Two of these side plates form the head of a ratchet handle, one on each face of a 5 mm thick, 21 mm wide bar that starts 39 mm from the wheel's axis; 16,000 are needed a year. From that axis, each one turns on a 29.7 mm hub and traps a wheel 38 mm over its teeth, holds the 5 mm end of a pawl pivot at 27 mm that is loaded with 1 kN, and is fixed to the bar by 4 mm rivets at 64 and 82 mm. The hand pulls 100 N at 169 mm, and the pawl's thumb wings, which reach 16 mm to either side at the pivot, must stay easy to press in gloves, with salt and brake dust about.

All four holes lie on one line, so a single stroke of a blanking die can make them with the outline and keep them aligned. The part is symmetrical, and one shape serves both sides.

The material is S355, 2.5 mm thick, zinc plated against salt. Strength is no issue: at the pivot hole the pair carries 100 N × 142 mm, about 36 MPa. The two thicknesses together give the hubs 5 mm of bearing.

The bearing hole is 30 mm, with 0.3 mm of play for a punched bore. The round head is 40 mm across, which covers the wheel's teeth and leaves a 5 mm ring, twice the thickness. From there the outline tapers to the bar's 21 mm with a 25 mm blend. At the pivot it is about 11 mm to either side, so the thumb wings stand out by some 5 mm. It ends at 91 mm, 9 mm beyond the last rivet.

The part in CadQuery (millimetres):

```python
"""Cheek."""

from math import cos, radians, sin
import cadquery as cq

BEARING_D = 30
HEAD_D, HEAD_TAPER, HEAD_BLEND_R = 40, 23, 25
BAR_W = 21
CHEEK_T = 2.5
CHEEK_END, CHEEK_CORNER_R = 91, 2
RIVET_X = (64, 82)
RIVET_D = 4
RIVET_PLAY = 0.2
PIVOT_X = 27
PIN_END_D = 5

taper, r, w = radians(HEAD_TAPER), HEAD_D / 2, BAR_W / 2
tangent, neck = (r * sin(taper), r * cos(taper)), (r - w * cos(taper)) / sin(taper)

cheek = (
    cq.Workplane("XY")
    .moveTo(*tangent)
    .lineTo(neck, w)
    .lineTo(CHEEK_END, w)
    .lineTo(CHEEK_END, -w)
    .lineTo(neck, -w)
    .lineTo(tangent[0], -tangent[1])
    .threePointArc((-r, 0), tangent)
    .close()
    .extrude(CHEEK_T / 2, both=True)
)
cheek = (
    cheek.edges("|Z")
    .edges(cq.selectors.BoxSelector((neck - 1, -w - 1, -CHEEK_T), (neck + 1, w + 1, CHEEK_T)))
    .fillet(HEAD_BLEND_R)
)
cheek = cheek.edges("|Z and >X").fillet(CHEEK_CORNER_R)

cheek = (
    cheek.faces(">Z")
    .workplane(origin=(0, 0, 0))
    .pushPoints([(0, 0)])
    .hole(BEARING_D)
    .pushPoints([(PIVOT_X, 0)])
    .hole(PIN_END_D + RIVET_PLAY)
    .pushPoints([(x, 0) for x in RIVET_X])
    .hole(RIVET_D + RIVET_PLAY)
)

result = cheek
```
